The plastic hood of a truck is held at its open edge by four snap pegs that push into rubber sockets on the chassis. The hood is ABS, 4 mm thick, and too thin to hold a peg itself. Design what joins one peg to the hood. No fastener may show on the outside.

Datum: the peg's axis, at the hood's edge. The peg has an M6 thread that reaches from 2 to 16 mm into the hood, and a 12 mm collar that ends at 2 mm. The hood's side wall is flat here. Its inner face is 18 mm from the axis at the edge and comes closer by 3° further in. Pulling the hood off loads a peg with roughly 50 N along its axis. Four go into each truck, so 240 a year.

With nothing allowed to show outside, the joint is glued. The block is ABS like the hood, so solvent cement bonds the two well. It is cut from 20 mm sheet and drilled; a mould would not pay at 240 a year.

The block is 40 mm long and starts 2 mm inside the edge, where the peg's collar seats on it. The glued side follows the wall's 3°, with 0.1 mm left for the cement, so the peg's axis stays true. The bond is 40 x 20 = 800 mm², and 50 N shears it with under 0.1 MPa. The peg pulls about 17 mm off the bond, which adds 50 x 17 / (20 x 40² / 6) = 0.16 MPa of peel at the bond's ends. Both are small for cemented ABS.

The other side lies 14 mm beyond the axis, which leaves 11 mm of material beside the thread. The hole for the M6 thread runs right through, so the drill needs no depth stop.

CAD program (CadQuery, mm):

```python
"""Hood block."""

from math import cos, radians, tan
import cadquery as cq

WALL_LEAN = 8
HOOD_X = 404
HOOD_T = 4
HOOD_DRAFT = 3
PEG_X = 382


def hood_flank_x(z):
    return HOOD_X - HOOD_T - 0.1 - z * tan(radians(HOOD_DRAFT)) / cos(radians(WALL_LEAN)) - PEG_X


result = (
    cq.Workplane("XZ")
    .polyline([(-14, 2), (hood_flank_x(2), 2), (hood_flank_x(42), 42), (-14, 42)])
    .close()
    .extrude(10, both=True)
    .faces(">Z")
    .workplane(origin=(0, 0, 0))
    .hole(6)
)
```
